Small holes in the case of a vacuum gauge head give a screwdriver access to its adjusters. Each needs a cover that keeps dust and stray fingers out.

- The hole is 4 mm across, straight, through a plastic wall 2.2 mm thick.
- The outer face is flat for 4.5 mm round the hole's centre.
- The adjuster's top lies 7.4 mm below the outer face and must not be touched.
- The cover goes in by thumb, stays in when the head is handled, and is prised out for each calibration without tools that mark the case.
- It should stand no more than 2.5 mm proud.
- Indoor air, 5 to 40 °C.
- Four per head, 12,000 a year; two of the four only close spare holes.

The cover must grip, yet come out many times, so it is a soft plug: thermoplastic rubber, injection moulded in one piece.

The stem is 4.2 mm in the 4 mm hole, a light squeeze that stops rattle. Behind the wall a bead swells to 4.7 mm, 0.35 mm a side over the hole. It starts 2.3 mm below the head, which leaves 0.1 mm beyond the 2.2 mm wall so that it can snap home.

A 2.2 mm core leaves the stem 1 mm thick. It can fold inward as the bead passes the hole, and as the part is stripped from its mould. The stem's end tapers to find the hole.

At 4 mm long, the stem stops 3.4 mm above the adjuster. The domed head is 6.6 mm across and 1.6 mm high, with a 0.5 mm edge for a fingernail.

The model, in FreeCAD:

```python
"""Cap."""

import math

import FreeCAD as App
import Part
from FreeCAD import Vector

EDGE = 0.3  # the stem's end is this much smaller in radius; also the height of the slope from stem to bead
WALL = 2.2
PLAY = 0.1
CAP_D, CAP_H, CAP_EDGE = 6.6, 1.6, 0.5
CAP_STEM_D = 4.2
CAP_BEAD_D = 4.7
CAP_STEM_L = 4
CAP_CORE_D = 2.2

points = [Vector(x, 0, z) for x, z in (
    (0, CAP_H), (0, 0), (CAP_CORE_D / 2, 0), (CAP_CORE_D / 2, -CAP_STEM_L),
    (CAP_STEM_D / 2 - EDGE, -CAP_STEM_L), (CAP_BEAD_D / 2, -WALL - PLAY - EDGE), (CAP_STEM_D / 2, -WALL - PLAY),
    (CAP_STEM_D / 2, 0), (CAP_D / 2, 0), (CAP_D / 2, CAP_EDGE))]

# domed top, level at the axis
rise = CAP_H - CAP_EDGE
dome_r = ((CAP_D / 2) ** 2 + rise ** 2) / (2 * rise)
half = math.asin(CAP_D / 2 / dome_r) / 2
middle = Vector(dome_r * math.sin(half), 0, CAP_H - dome_r * (1 - math.cos(half)))
dome = Part.Arc(points[-1], middle, points[0]).toShape()

profile = Part.Face(Part.Wire(Part.makePolygon(points).Edges + [dome]))
cap = profile.revolve(Vector(0, 0, 0), Vector(0, 0, 1), 360)

result = cap
Part.show(result)
```
